A robot's forearm has to be joined to the gear that rolls it. Taking the gear's output face as zero, the gear is 84 mm across for 10 mm above it, has twelve M3 screws at 15° and every 30° on, on a 74 mm circle, that reach 7 mm below the face, and a 3 mm dowel standing out 3 mm at 90° on that circle. A nose 45 mm across reaches 8.5 mm below. The forearm's 82 mm flange lies 8 mm below zero, with a spigot of 63.95 mm, 2 mm high, six M3 screws at 0° and every 60° on the same circle, reaching in 7 mm, and a 3.02 mm slot for a dowel at 330°. The fixed housing above is 88 mm across and begins at 10.5 mm; its edge has a groove at 270° for a 3 mm gauge pin, which marks the joint's zero. The joint peaks at 70 N m of torque and 107 N m of bending; make 1,000 a year.

Everything here is round and must run true, so the ring is turned from 6061 tube, which saves boring out a 64 mm core.

The gear sits in a recess of 84 mm, 10 mm deep, with a 2 mm wall round it. Below lies an 8 mm web with a 64 mm bore, which centres the forearm's spigot and lets the gear's nose through. All eighteen M3 threads go right through the web on one circle, 15° apart at the closest, so either set of screws has its 7 mm of thread.

Six screws at 2.5 kN and a friction of 0.15 carry 6 × 2,500 × 0.15 × 0.037 = 83 N m, a small margin over 70. The gear's dowel stands in a radial slot, 3.02 by 4 mm, so the recess alone centres it. A 3 mm hole at 330° takes the forearm's dowel.

Outside, a cone leads from 82 to 88 mm. A short groove in the rim marks the joint's zero.

The part in build123d (millimetres):

```python
"""Forearm flange."""

from types import SimpleNamespace as Sizes
from build123d import *

SEAM = 0.5  # gap between two links
CLOSE_PLAY = 0.02  # what the slot has over the dowel's width
LEAD_IN = 0.5
EDGE_BREAK = 0.4  # on cut edges that a hand meets
DOWEL = 3
DOWEL_ANGLE = 90
SLOT_W, SLOT_L, SLOT_DEPTH = DOWEL + CLOSE_PLAY, 4, 3.5  # the dowel stands in a radial slot of the port, so that the pilot alone centres the flange
PORT_ANGLES = range(15, 360, 30)  # screws of a port
CLOCK = {1: -1, 2: 11, 3: -0.5, 4: 0, 5: 14, 6: -15}  # turn of each joint's gear screws and dowel, in degrees; this ring is joint 4's
CORNERS = (45, 135, 225, 315)  # tie screws, board standoffs, cap screws
WRIST_RING_ANGLES = [a for a in range(9, 360, 18) if a not in CORNERS]  # the size 17 unit has twenty even places, and its own screws take four
MARK_D, MARK_DEPTH, MARK_L, MARK_ANGLE = 3, 1, 6, 270  # zero groove on both sides of each seam: a gauge pin lies in both when the axis is at zero
PLATE_T = 8
PLATE_HUB = 5
PLATE_COLLAR = 2
TUBE_BEARING_W = 5
RING_H = 3.5
RING_HUB = 0.8
READ_GAP = 1
PCB_T = 1.6
NUT_H = 2.5
THREAD_OUT = 0.3
POST_H = 6
DECK_T = 4
NECK_UP = 18
GROMMET_H = 5
GROMMET_SUNK = 2
LINER_FLOAT = 0.7
TUBE_FLANGE_T = 3
KEY_L = 10
SOCKET_L = 6


def drive(**given):
    d = Sizes(**given)
    d.stack_top = d.stack_z + d.stack
    d.plate_z = d.stack_top + 8
    d.bearing_z = d.plate_z - PLATE_HUB
    d.brake_z = d.plate_z + PLATE_T
    d.key_z = d.brake_z + 1.5 + KEY_L / 2
    d.reader_z = d.brake_z + d.brake_h + POST_H
    d.motor_ring_z = d.reader_z - READ_GAP - RING_H
    d.shaft_top = d.motor_ring_z + RING_H + NUT_H + THREAD_OUT
    d.output_ring_z = d.reader_z + PCB_T + READ_GAP
    d.tube_bearing_z = d.output_ring_z + RING_H + RING_HUB
    d.tube_top = d.tube_bearing_z + TUBE_BEARING_W + NUT_H + THREAD_OUT
    d.skirt_z, d.skirt_bore = d.plate_z + d.plate_rim, d.brake + 2 * PLATE_COLLAR
    d.deck_z = d.tube_bearing_z + RING_HUB + DECK_T
    d.deck = d.deck_z - d.skirt_z
    d.board_z = d.deck_z + POST_H
    d.neck_top = d.board_z + NECK_UP
    d.shaft_index, d.tube_index = (d.ring_seat, d.motor_ring_z, d.shaft_top), (d.tube_end, d.output_ring_z, d.tube_top)
    d.tube_root, d.tube_nut = d.tube - 2, d.tube_end + 4
    return d


WRIST = drive(name="Wrist", motor_name="Wrist", od=72, motor=60, stack=10, stack_z=11.5, winding=4.5, rim=1.8, air=43, rotor_bore=33, torque=0.5, nm_per_amp=0.091, amps=5.5,
              bore=17, journal=25, bearing=37, bearing_no=6805, seal=32, brake_seat=22, ring_seat=20, shaft_nut=24, shaft_shim=28,
              brake=52, brake_h=15, brake_r=23, brake_screw=22, brake_nm=0.6, brake_w=6, plate_rim=6, tie_r=33.2, tie=40, guide=3, guide_l=40, post_r=32, ring=38,
              flat=27, board_hole=17, pad_x=-23, tube=16, tube_end=15, tube_bore=12, tube_bearing=24, tube_bearing_no=6802, tube_shim=21, flange=44, flange_hub=26, flange_r=17.5,
              flute_pcd=74, bundle=4.1, arch=33, motor_wire="AWG16 PTFE", lead_pitch=2.3,
              plugs=dict(motor=(19, -5), thermistor=(22, 6.5), brake=(22, 14.2), encoder=(10.5, 24), tube=(-1, 24.5), port=(8, -24), tool=(-9, -28)), trunk="Micro-Fit 2x4",
              grams=dict(stack=68, windings=72, rotor=54, brake=128, disc=28, reader=6, ring=17))
BAY_OUT = 2.5
BAY_W = 19.05


def joint_size(**given):
    j = Sizes(**given)
    j.r = j.barrel / 2
    j.foot = j.rim + SEAM
    j.port_z = j.foot + j.below
    j.top = j.port_z + j.above
    j.floor = j.port - j.rim
    j.shaft_end = j.boss_z + 0.5 + SOCKET_L
    j.thread = {3: 8, 4: 10.5}[j.m]
    j.port_wall = j.thread + 4.5
    j.way = j.pcd / 2 - {3: 4.5, 4: 7}[j.m]
    j.bay = j.pcd / 2 + BAY_OUT - BAY_W / 2
    j.low_z, j.high_z = GROMMET_SUNK - TUBE_FLANGE_T - j.nose, j.seat + j.drive.neck_top - LEAD_IN - GROMMET_H
    j.liner = round(j.high_z - j.low_z - GROMMET_H - LINER_FLOAT, 1)
    j.port_place = Plane((j.floor, 0, j.port_z), x_dir=(0, 0, 1), z_dir=(1, 0, 0)).location
    return j


WRIST_J = joint_size(name="Wrist", barrel=88, below=51.5, above=46, port=68, cap_r=39, mouth=73, wall=3.5, drive=WRIST, clock=CLOCK[5],
                     size=17, od=84, rim=10, body=80, body_z=23, ring=64, ring_z=36, boss=45, boss_z=44.5, nose=5.5, shaft=25, bore=19,
                     m=3, pcd=WRIST.flute_pcd, ring_pcd=54, screw=30, neck=75, seat=41, socket=35, hollow=22.5,
                     ring_angles=WRIST_RING_ANGLES, ring_plain=12, ring_thread=6, ring_screw=22,
                     nominal=31, average=51, peak=70, emergency=143, rated=31, grams=1000)
ROOT_D = 82
COUPLING_T = 8
COUPLING_BORE = 64
ROOT_ANGLES, ROOT_DOWEL_ANGLE = range(0, 360, 60), 30
DOWN = (Align.CENTER, Align.CENTER, Align.MAX)
CUT = Mode.SUBTRACT


def section(points, plane=Plane.XZ):
    """A closed outline through (r, z) points; a third number rounds that corner."""
    with BuildSketch(plane) as sketch:
        with BuildLine():
            Polyline([p[:2] for p in points], close=True)
        make_face()
        for p in points:
            if len(p) == 3:
                fillet(sketch.vertices().sort_by_distance((*p[:2], 0))[0], p[2])
    return sketch.sketch


def circle_of(radius, angles, z=0):
    return [Rot(0, 0, a) * Pos(radius, 0, z) for a in angles]


def recess_line(j):
    """The pilot recess of a port, from its mouth to its floor on z = 0."""
    return [(j.od / 2 + LEAD_IN, j.rim), (j.od / 2, j.rim - LEAD_IN), (j.od / 2, 0)]


def zero_groove(r, z, angle=MARK_ANGLE):
    """What is milled out along a barrel of radius r, to both sides of the face at z."""
    with BuildPart() as groove:
        with Locations(circle_of(r - MARK_DEPTH + MARK_D / 2, [angle], z)):
            Cylinder(MARK_D / 2, 2 * MARK_L)
    return groove.part


def dowel_slot(j, clock):
    """From a port's floor on z = 0 down."""
    with BuildPart() as slot:
        with BuildSketch():
            with Locations(circle_of(j.pcd / 2, [DOWEL_ANGLE + clock])):
                SlotOverall(SLOT_L, SLOT_W)
        extrude(amount=-SLOT_DEPTH)
    return slot.part


def turned(lines):
    outside, inside = lines
    return section(outside + inside[::-1])


def forearm_flange_lines():
    j, bore = WRIST_J, COUPLING_BORE / 2
    return ([(ROOT_D / 2, -COUPLING_T), (j.r, 0), (j.r, j.rim - EDGE_BREAK), (j.r - EDGE_BREAK, j.rim)],
            [(bore + LEAD_IN, -COUPLING_T), (bore, LEAD_IN - COUPLING_T), (bore, 0), *recess_line(j)[::-1]])


j = WRIST_J
with BuildPart() as piece:
    revolve(turned(forearm_flange_lines()), Axis.Z)
    with Locations(circle_of(j.pcd / 2, [*PORT_ANGLES, *ROOT_ANGLES])):
        Cylinder(j.m / 2, COUPLING_T, align=DOWN, mode=CUT)
    with Locations(circle_of(j.pcd / 2, [-ROOT_DOWEL_ANGLE])):
        Cylinder(DOWEL / 2, COUPLING_T, align=DOWN, mode=CUT)
    add(dowel_slot(j, CLOCK[4]), mode=CUT)
    add(zero_groove(j.r, j.rim), mode=CUT)

result = piece.part
```
